Outer skin of a toy coupe's left door and front fender; it moves outward, without turning, as a robot's arm. Datum: x from the car's middle; (y, z) rearward from the rear axle and up from the ground, mm.

- Carrier: a plate with its outer face at x 38; 2.2 × 6.5 screws from inside at (-119, 19) and (-101.2, 19).
- Wheel well on the carrier: inner radius 17.6, ends at x 41. Its wheel, Ø33, turns about (-144, 18.5).
- Bonnet edge: (-171.4, 9), (-169.6, 21), (-160.5, 34.5), (-146, 40.2), (-135.2, 39.8).
- Behind: rear body from y -41.4 at z 7, leaning to -41.9 at z 40. Behind y -57.5 the base's side, at x 43.1, stops the shut door.
- Car's flank: x 46 to 47; mirror allowed to x 60.
- The toy, 0.37 kg, may be lifted by this piece.
- 200,000 yearly.

Appearance leads here, so the piece is a skin that follows the car's flank, moulded in coloured ABS. The wall is 2.1 mm thick, which brings its inner face close to the base's side, where the door comes to rest.

The front edge runs parallel to the bonnet's at 0.7 mm, so the door can leave sideways without rubbing. Around the wheel a ring wall continues the carrier's well outward from x 41. It opens by 2° for the mould and stays about 1 mm clear of the tyre.

Two bosses reach in to the carrier's plate at x 38, with 1.8 mm pilot holes. The screws come from inside, so none shows on the car. Lifting the toy puts 3.6 N on the pair.

The mirror is moulded on and tapers outward to x 53.4. Shut line, handle, vent and strakes are recesses of 0.3 to 0.55 mm, shallow enough to leave the wall sound. A small tab stands at the front of the fender.

CAD program (CadQuery, mm):

```python
"""Left door."""

import math
import cadquery as cq

WALL = 1.6  # of the ring round the wheel
DRAFT = 1
RIB_DRAFT = 0.6
SEAM = 0.7  # between panels that move
PILOT = 1.8
PILOT_DEPTH = 6
BOSS = 4.4
SHOW_AXLE = (-144, 18.5)  # the show wheels hang 2 clear of the floor; the play of an arm takes up to 1 of that
DOOR = [
    (-176, 43.6, 14, 33, 40),
    (-161, 46, 14, 35, 41),
    (-146, 47.1, 14, 38.5, 42),
    (-131, 46.9, 14, 39, 42.6),
    (-116, 46.3, 15, 39, 42.8),
    (-101, 46, 18, 39, 42.8),
    (-86, 46, 23, 39, 42.6),
    (-71, 46.1, 28, 39.3, 42.2),
    (-56, 46.3, 32, 39.6, 41.8),
    (-41, 46.4, 35, 40, 41.4),
]
HOOD_FOOT, HOOD_END = 9, -135.2
HOOD_ARCH = [(-171.4, HOOD_FOOT), (-169.6, 21, 20), (-160.5, 34.5, 20), (-146, 40.2, 20), (HOOD_END, 39.8)]
SCOOP_DEPTH, LINE_W, LINE_DEPTH = 0.55, 0.7, 0.3
DOOR_FOOT, DOOR_WALL = 7, 2.1
DOOR_REAR = [(-134.5, 47.5), (-100, 48.3), (-45.6, 48.4), (-42.6, 40), (-43, 14), (-42, DOOR_FOOT)]
WELL_R, WELL_X = 17.6, (32.8, 41)  # wheel well: its radius inside, its inner face, and its joint with the door
DOOR_LINE = [(-113, 49), (-115.5, 38), (-116.5, 10.5)]
HANDLE = [(-62, 43, 0.6), (-50, 43.2, 0.6), (-50, 44.8, 0.6), (-62, 44.6, 0.6)]
DOOR_STRAKE = [(-47, 13), (-115, 12.6), (-115, 13.8), (-47, 16.5)]
FENDER_STRAKE = [(-117.6, 12.6), (-123, 12.4), (-117.6, 16)]
FENDER_VENT = [(-122.5, 24), (-120, 27), (-120, 36), (-121.5, 35)]
BLISTER = [(-88, DOOR_FOOT + 0.1), (-62, DOOR_FOOT + 0.1), (-66, 10.5), (-82, 10.5)]
DOOR_TAB, DOOR_TAB_PROUD = [(-169.8, 15), (-167.8, 15), (-166.6, 22), (-168.2, 22)], 1.3
MIRROR = [(-101.4, 49, 1.4), (-96.8, 48.7, 0.6), (-96.8, 53, 1), (-100.6, 52.7, 1.8)]
MIRROR_X, MIRROR_TAPER = (43, 49, 52, 53.4), (0, 0.12, 0.45, 1.1)
MIRROR_STALK = [(-100.9, 42.5), (-97.1, 42.5), (-97, 49.8), (-101, 49.8)]
BRACKET_X = (36.4, 38)  # inner and outer face of the carrier's plate
ARM_SCREWS = ((-119, 19), (-101.2, 19))
RELIEF = 0.5  # depth of the strakes


def side(x):
    """The plane across the toy at x; sketches on it are (y, z)."""
    return cq.Workplane("YZ", origin=(x, 0, 0))


def front(y):
    """The plane at y that faces the nose; sketches on it are (x, z)."""
    return cq.Workplane("XZ", origin=(0, y, 0))


def inset(corners, by):
    """Corners (u, v, radius) moved inward, so that each side moves by `by`."""
    spots = [complex(*corner[:2]) for corner in corners]
    hand = math.copysign(1, sum((a.conjugate() * b).imag for a, b in zip(spots, spots[1:] + spots[:1])))
    moved = []
    for k, (spot, corner) in enumerate(zip(spots, corners)):
        before, after = (step / abs(step) for step in (spot - spots[k - 1], spots[(k + 1) % len(spots)] - spot))
        turn = after / before
        spot += 1j * hand * by * (before + after) / (1 + turn.real)
        radius = max(corner[2] - by * hand * math.copysign(1, turn.imag), 0.2) if corner[2:] and corner[2] else 0
        moved.append((spot.real, spot.imag, radius))
    return moved


def outline(plane, corners, by=0):
    """A closed wire through corners (u, v) or (u, v, radius)."""
    corners = inset(corners, by)
    spots = [complex(u, v) for u, v, _ in corners]
    wire = plane
    for k, (spot, (_, _, radius)) in enumerate(zip(spots, corners)):
        back, ahead = spots[k - 1] - spot, spots[(k + 1) % len(spots)] - spot
        back, ahead = back / abs(back), ahead / abs(ahead)
        turn = ahead / back
        half = abs(math.atan2(turn.imag, turn.real)) / 2
        reach = radius / math.tan(half)
        start = spot + back * reach
        wire = wire.lineTo(start.real, start.imag) if k else wire.moveTo(start.real, start.imag)
        if radius:
            middle = spot + (back + ahead) * reach / (2 + 2 * math.sin(half))
            end = spot + ahead * reach
            wire = wire.threePointArc((middle.real, middle.imag), (end.real, end.imag))
    return wire.close()


def lean(height, draft=DRAFT):
    return height * math.tan(math.radians(draft))


def rod(at, d, x0, x1, draft):
    """A round along x through (y, z); draft narrows it on the way."""
    height = x1 - x0
    return cq.Workplane(
        obj=cq.Solid.makeCone(
            d / 2, d / 2 - lean(height, draft), height, cq.Vector(x0, *at), cq.Vector(1, 0, 0)
        )
    )


def pilot(x, at):
    """The hole for a tapping screw, from a plane inward."""
    return rod(at, PILOT, x, x + PILOT_DEPTH, RIB_DRAFT)


def band(path, width):
    """The outline of a strip along a path of corners (u, v)."""
    spots = [complex(*corner) for corner in path]
    steps = [(b - a) / abs(b - a) for a, b in zip(spots, spots[1:])]
    edges = {1: [], -1: []}
    for spot, before, after in zip(spots, steps[:1] + steps, steps + steps[-1:]):
        turn = after / before
        for hand, edge in edges.items():
            moved = spot + 0.5j * hand * width * (before + after) / (1 + turn.real)
            edge.append((moved.real, moved.imag))
    return edges[1] + edges[-1][::-1]


def bowed(a, b, bow):
    """The last two poles of a side from a to b, bowed outward by its share `bow`."""
    return [((a[0] + b[0]) / 2 + 2 * bow * (b[1] - a[1]), (a[1] + b[1]) / 2 - 2 * bow * (b[0] - a[0])), b]


def flank(by=0):
    """The skin of the left door and its fender."""
    wires = []
    for y, w, crease, top, x in DOOR:
        corners = [
            (w + 0.3, 0), (w + 0.3, 9.3), (w - 0.9, 11.5), (w - 0.1, crease), (w - 0.5, top), (x, 48.4), (x - 1, 56),
            (20, 56), (20, 0)
        ]
        p = [corner[:2] for corner in inset(corners, by)]
        wires.append(
            front(y)
            .moveTo(*p[0])
            .lineTo(*p[1])
            .lineTo(*p[2])
            .bezier(bowed(p[2], p[3], -0.02), includeCurrent=True)
            .lineTo(*p[4])
            .bezier(bowed(p[4], p[5], 0.06), includeCurrent=True)
            .lineTo(*p[6])
            .lineTo(*p[7])
            .lineTo(*p[8])
            .close()
            .val()
        )
    return cq.Workplane(obj=cq.Solid.makeLoft(wires))


def door_profile():
    lip = inset([*HOOD_ARCH, (HOOD_END, 0), (HOOD_ARCH[0][0] - 1, 0)], SEAM)[1 : len(HOOD_ARCH)]
    return [
        (HOOD_ARCH[0][0] + SEAM + 0.2, DOOR_FOOT + 1), *lip[:-1], (DOOR_REAR[0][0], lip[-1][1]), *DOOR_REAR,
        (SHOW_AXLE[0], DOOR_FOOT)
    ]


def well(x0, x1, grow=0, draft=0):
    """The room of a show wheel, from x0 to x1."""
    return rod(SHOW_AXLE, 2 * (WELL_R + grow), x0, x1, draft)


lining = flank(WALL - 0.6)

door = (
    flank()
    .union(outline(side(30), BLISTER).extrude(25).intersect(flank(-0.9)))
    .cut(flank(DOOR_WALL))
    .union(well(WELL_X[1], 50, WALL, -2 * DRAFT).intersect(lining))
    .intersect(outline(side(36), door_profile()).extrude(20))
    .cut(well(WELL_X[1] - 3, 52, -0.1, -2 * DRAFT))
)

# shut line, handle, vent and strakes; then the tab at its front and the mirror
for corners, depth in (
    (band(DOOR_LINE, LINE_W), LINE_DEPTH),
    (HANDLE, SCOOP_DEPTH),
    (FENDER_VENT, SCOOP_DEPTH),
    (DOOR_STRAKE, RELIEF),
    (FENDER_STRAKE, RELIEF),
):
    door = door.cut(outline(side(38), corners).extrude(12).cut(flank(depth)))

door = door.union(outline(side(40), DOOR_TAB).extrude(10).intersect(flank(-DOOR_TAB_PROUD)).cut(lining))
mirror = cq.Solid.makeLoft([outline(side(x), MIRROR, by).val() for x, by in zip(MIRROR_X, MIRROR_TAPER)], True)
door = door.union(cq.Workplane(obj=mirror))
door = door.union(side(MIRROR_X[0] - 0.6).polyline(MIRROR_STALK).close().extrude(4.5, taper=5).cut(lining))

for at in ARM_SCREWS:
    door = door.union(rod(at, BOSS, BRACKET_X[1], 48, -RIB_DRAFT).intersect(lining))
for at in ARM_SCREWS:
    door = door.cut(pilot(BRACKET_X[1], at))

result = door
```
